Two cables climb from a slip ring to plugs behind a servo motor, inside the drive housing of a waterjet head. They need something to be tied to just below the plugs. Positions are from the motor's axis, heights from the plate that the motor is mounted on.
- Plate: two M3 threads at X ±6, Y -38. To tension the belt, the plate slides with motor and bracket up to 1.5 mm either way along X, and it has 0.2 mm of play either way along Y. The cover doesn't follow; its opening is given for the middle of the slide.
- Cables: 7.7 and 5 mm thick, upright, at X -12.5 and X 12.5. Each is held by its own cable tie at a height of about 83 mm. The plugs are at 106 mm.
- Room: from the motor's back at Y -30 to the edge of the cover's opening at Y -50, and X ±31. The opening's corners have 18 mm radius. It begins 86 mm up; below that the cover's wall stands further back, at Y -51.5. The cover is lowered over the bracket.
- Load: only the pull on a cable when its plug is parted. Nothing here moves in use.
- Dry, 200 a year.

A tie point 83 mm above the plate, with a light load, calls for a bent strip of sheet. The bracket is laser cut from 1.52 mm 5052-H32 and bent once. This alloy takes the 1.6 mm inside radius, about one thickness, where 6061-T6 would be likely to crack.

The foot is 14 mm deep and points toward the motor, ending 3 mm from it. The upright's back is at Y -47, 9 mm behind the holes and 3 mm from the cover's opening. The opening's rounded corners and the plate's slide call for that much. An upright 2 mm further back clears the corners by 0.4 mm in the middle of the slide, but at its end, with the plate's play, the outer corner of a head overlaps the cover by 0.2 mm, and the cover won't go on. At Y -47 there is 1.7 mm left at the same spot. A bend that is 1° too open, as is usual in the trade, sets the head back 1.5 mm and still leaves 0.2 mm. A bracket that sits askew on its screws, within the play of their holes, could use that up, so it is pushed toward the motor while they are tightened.

The stem is 24 mm wide and widens to a 30 mm cross bar, which carries a finger for each cable. A finger is 5 mm wide and 6 mm high under a 10 mm head. The tie goes round finger and cable, and the head and the bar keep it from sliding up or down. Corners of the upright are rounded 1 mm to spare the cables.

The model is in FreeCAD.

```python
"""Cable bracket. The slip ring's two cables are tied to it under their plugs, clear of the cover."""

import math

import FreeCAD as App
import Part
from FreeCAD import Vector

CLEAR = {3: 3.4, 4: 4.5, 5: 5.5, 6: 6.6}
ROUND = 1
PLUG_X = 12.5
HOLDER_T, HOLDER_BEND, HOLDER_W, HOLDER_FOOT, HOLDER_SCREW = 1.52, 1.6, 24, 14, (6, 9)
FINGER_W, FINGER_L, FINGER_HEAD = 5, 6, 3
C_HOLDER = dict(back=-47, height=89, fingers=(-PLUG_X, PLUG_X))  # clears the cover's rounded corners at the end of the plate's slide


def at(points, z=0):
    return [Vector(x, y, z) for x, y in points]


def bore(shape, places, d, depth):
    """Holes that go down from each place."""
    return shape.cut([Part.makeCylinder(d / 2, depth, p, Vector(0, 0, -1)) for p in places])


def holder_screws(holder, z=0):
    return at([(i * HOLDER_SCREW[0], holder["back"] + HOLDER_SCREW[1]) for i in (-1, 1)], z)


def holder_upright(holder):
    """A tie bracket above its bend: a stem, a cross bar and a finger for each cable tie."""
    foot, root, (left, right) = HOLDER_T + HOLDER_BEND, holder["height"] - FINGER_L - FINGER_HEAD, holder["fingers"]
    back = holder["back"]
    stem = Part.makeBox(HOLDER_W, HOLDER_T, root - foot, Vector(-HOLDER_W / 2, back, foot))
    parts = [Part.makeBox(right - left + FINGER_W, HOLDER_T, FINGER_L,
                          Vector(left - FINGER_W / 2, back, root - FINGER_L))]
    for x in (left, right):
        parts.append(Part.makeBox(FINGER_W, HOLDER_T, FINGER_L, Vector(x - FINGER_W / 2, back, root)))
        parts.append(Part.makeBox(2 * FINGER_W, HOLDER_T, FINGER_HEAD, Vector(x - FINGER_W, back, root + FINGER_L)))
    upright = stem.multiFuse(parts).removeSplitter()
    # the corners run through the sheet; the two at the bend stay sharp
    corners = [e for e in upright.Edges
               if abs(e.CenterOfMass.y - back - HOLDER_T / 2) < 0.01 and e.CenterOfMass.z > foot + 0.01]
    return upright.makeFillet(ROUND, corners)


holder = C_HOLDER

outer, back = HOLDER_T + HOLDER_BEND, holder["back"]


def point(y, z):
    return Vector(-HOLDER_W / 2, y, z)


def bend(r):
    """The quarter circle from the upright down to the foot."""
    y, z, m = back + outer, outer, r * math.sqrt(0.5)
    return Part.Arc(point(y - r, z), point(y - m, z - m), point(y, z - r)).toShape()


profile = Part.Wire([
    bend(outer),
    Part.LineSegment(point(back + outer, 0), point(back + HOLDER_FOOT, 0)).toShape(),
    Part.LineSegment(point(back + HOLDER_FOOT, 0), point(back + HOLDER_FOOT, HOLDER_T)).toShape(),
    Part.LineSegment(point(back + HOLDER_FOOT, HOLDER_T), point(back + outer, HOLDER_T)).toShape(),
    bend(HOLDER_BEND),
    Part.LineSegment(point(back + HOLDER_T, outer), point(back, outer)).toShape(),
])
bracket = Part.Face(profile).extrude(Vector(HOLDER_W, 0, 0))
bracket = bracket.fuse(holder_upright(holder)).removeSplitter()
bracket = bore(bracket, holder_screws(holder, HOLDER_T), CLEAR[3], HOLDER_T)

result = bracket
Part.show(result)
```
